A signal processor in a sealed-up optical module gives off 7 W and has to pass it to the metal housing above. The chip's top is 11 x 11 mm, and the housing's flat face lies 1.15 mm over it; the circuit board's thickness shifts that by 0.1 either way. Fill the gap with a part that stays between 10 and 30% squeezed, so that it keeps contact without overloading the solder balls. The housing reaches 70 °C, and the rise across the gap should stay under 15 K. Yearly need is 100,000.

A gap that varies from 1.05 to 1.25 rules out a thin film of grease, so I use a soft pad: filled silicone of 8 W/m K, cut from sheet on a steel-rule die.

At 1.45 thick it is squeezed by 21% in the nominal gap, by 14% in the widest and by 28% in the narrowest. A pad of 1.5 would leave nothing for the sheet's own thickness, which commonly varies by 10%: at 1.65 the narrowest gap would squeeze it by 36%, and at 1.35 the widest by only 7%. Only 1.39 to 1.50 keeps to the allowed range in every gap, so the thickness is 1.45 ± 0.05, with each sheet gauged before it is cut. At 1.50 the narrowest gap squeezes it by 30%, and at 1.40 the widest by 11%.

The outline is 10 x 10, which leaves 0.5 round the chip's edge for the silicone to spread into. In the narrowest gap a pad of 1.50 spreads by nearly 1, so up to 0.5 bulges past the edge; that does no harm, as long as the sheet is an electrically insulating grade. Counting only the uncompressed area, 7 W x 0.00115 m / (8 x 0.0001 m²) gives 10 K. The corners have a radius of 1, which suits the bent steel rule. The pad's own tack holds it during assembly.

The model, in CadQuery:

```python
"""DSP thermal pad."""

import cadquery as cq

DSP = 11
DSP_PAD = 1.45  # free; +-0.05, so that every gap squeezes it by 10 to 30%

length = DSP - 1
width = DSP - 1
height = DSP_PAD
radius = 1

result = (
    cq.Workplane("XY")
    .box(length, width, height, centered=(True, True, False))
    .edges("|Z")
    .fillet(radius)
)
```
